Design the plate that closes the top of a small quadcopter's nose and ties its two front ducts to the camera brackets. Distances are from the craft's centre, y forward.

1. Ducts: M2 screws at x ±11.7, y 29.1 and 52.6. Their air inlets, 34.9 mm in radius about x ±47.3, y 40.8, stay open.
2. Camera brackets: M2 at x ±13.2, y 67.9; inner faces at x ±10; a step at y 70.5 that must not be touched.
3. The camera pivots at y 63.8, 11.5 mm below the plate. Its lens, 13.6 mm in diameter, reaches 16 mm ahead of the pivot and tilts 35 degrees up.
4. Another plate lies on the rear end and shares the screws at y 29.1.
5. Full lift pulls or pushes it lengthwise with 7 N.
6. 3,000 a year, from a shop without carbon-fibre laminate.

The lens decides the front. At 35 degrees its upper edge passes the plate's level about 68 mm ahead of the centre, while the bracket screws sit at 67.9 mm. A straight front edge would be in the way, so the plate forks round the camera, with a hollow of 9 mm radius between two prongs that carry the screws. The prongs end at y 70.3, 0.2 mm short of the step.

Behind the fork the sides curve in to a 16 mm waist between the inlets, and ears of 2.3 mm radius hold the duct screws just outside them. A slot 4.8 mm wide lightens the waist. That leaves 11.2 x 1.5 = 16.8 mm², so 7 N gives 0.4 MPa.

The material is phenolic laminate, 1.5 mm thick, routed from sheet. The rear end runs to y 25, so that the plate above has something to lie on round its screws.

The model, in CadQuery:

```python
"""Nose plate. Here the nose points to -y; the duct screws, the waist and the plate's rear end are laid out at +y, then mirrored forward."""

import math
import cadquery as cq

WHEELBASE, DIAGONAL_ANGLE = 125, 40.8
ROTOR_X = WHEELBASE / 2 * math.cos(math.radians(DIAGONAL_ANGLE))
ROTOR_Y = WHEELBASE / 2 * math.sin(math.radians(DIAGONAL_ANGLE))
LADDER_AIM = 41.7  # the duct screws' angles are counted from a line that runs inward from the duct's centre, this far from the x axis
PLATE = 1.5
M2_CLEAR = 2.2
SCREW_R = 37.5
INNER_BOSS = 23.4
OUTER_BOSS = 60


def polar(r, angle, centre=(0, 0)):
    return (centre[0] + r * math.cos(math.radians(angle)), centre[1] + r * math.sin(math.radians(angle)))


def flange_screw(angle):
    """Where a flange screw of the duct at +x, +y stands."""
    return polar(SCREW_R, 180 + LADDER_AIM + angle, (ROTOR_X, ROTOR_Y))


def both_sides(*points):
    return [(side * x, y) for x, y in points for side in (1, -1)]


MID_SCREW, END_SCREW = flange_screw(-INNER_BOSS), flange_screw(-OUTER_BOSS)
NOSE_SCREW = (13.2, -67.9)
EAR = 2.3
CAGE_X, CAGE_PAD, NOSE_Y, NOSE_CORNER = 10, 5.7, -70.3, 0.4
FORK = [(0.8, -63.2, -9), (CAGE_X + NOSE_CORNER, NOSE_Y + NOSE_CORNER, NOSE_CORNER), (CAGE_X + CAGE_PAD - NOSE_CORNER, NOSE_Y + NOSE_CORNER, NOSE_CORNER), (11.7, -62, 4), (15.6, -55.9, -2)]
WAIST_X = 8
WAIST_R = 25
WAIST_CORNER = 2.5
WAIST_HALF = 6.5
LAP = (7, 27.5, 2.5)  # the rear end, which lies under the other plate
NOSE_SLOT_Y, NOSE_SLOT_L, NOSE_SLOT_W, NOSE_HOLE_Y = -41.7, 17.6, 4.8, -30.8


def chain(circles):
    """The outline around a chain of circles and their tangents, given anticlockwise."""
    tangents = []
    for (x0, y0, r0), (x1, y1, r1) in zip(circles, circles[1:] + circles[:1]):
        outward = math.degrees(math.atan2(y1 - y0, x1 - x0) - math.acos((r0 - r1) / math.hypot(x1 - x0, y1 - y0)))
        tangents.append((polar(r0, outward, (x0, y0)), polar(r1, outward, (x1, y1))))
    outline = cq.Workplane("XY").moveTo(*tangents[0][0])
    for (_, end), (onward, _) in zip(tangents, tangents[1:] + tangents[:1]):
        outline = outline.lineTo(*end)
        if math.dist(end, onward) > 1e-6:
            outline = outline.tangentArcPoint(onward, relative=False)
    return outline.close()


def mirrored(half):
    """A whole outline from its half at +x."""
    return half + [(-x, *rest) for x, *rest in reversed(half) if x]


def forward(rear):
    """The same stretch of outline at the other end of the craft."""
    return [(x, -y, *rest) for x, y, *rest in reversed(rear)]


def waist(x):
    """The stretch beside a rear duct, from one screw's ear to the next."""
    inset = x + WAIST_CORNER + 0.55
    return [(*MID_SCREW, EAR), (inset, ROTOR_Y - WAIST_HALF, -WAIST_CORNER), (x + WAIST_R, ROTOR_Y, -WAIST_R), (inset, ROTOR_Y + WAIST_HALF, -WAIST_CORNER), (*END_SCREW, EAR)]


holes = both_sides(NOSE_SCREW, *forward([MID_SCREW, END_SCREW])) + [(0, NOSE_HOLE_Y)]

result = (
    chain(mirrored(FORK + forward([LAP] + waist(WAIST_X))))
    .pushPoints([(0, NOSE_SLOT_Y)])
    .slot2D(NOSE_SLOT_L, NOSE_SLOT_W, 90)
    .pushPoints(holes)
    .circle(M2_CLEAR / 2)
    .extrude(PLATE)
)
```
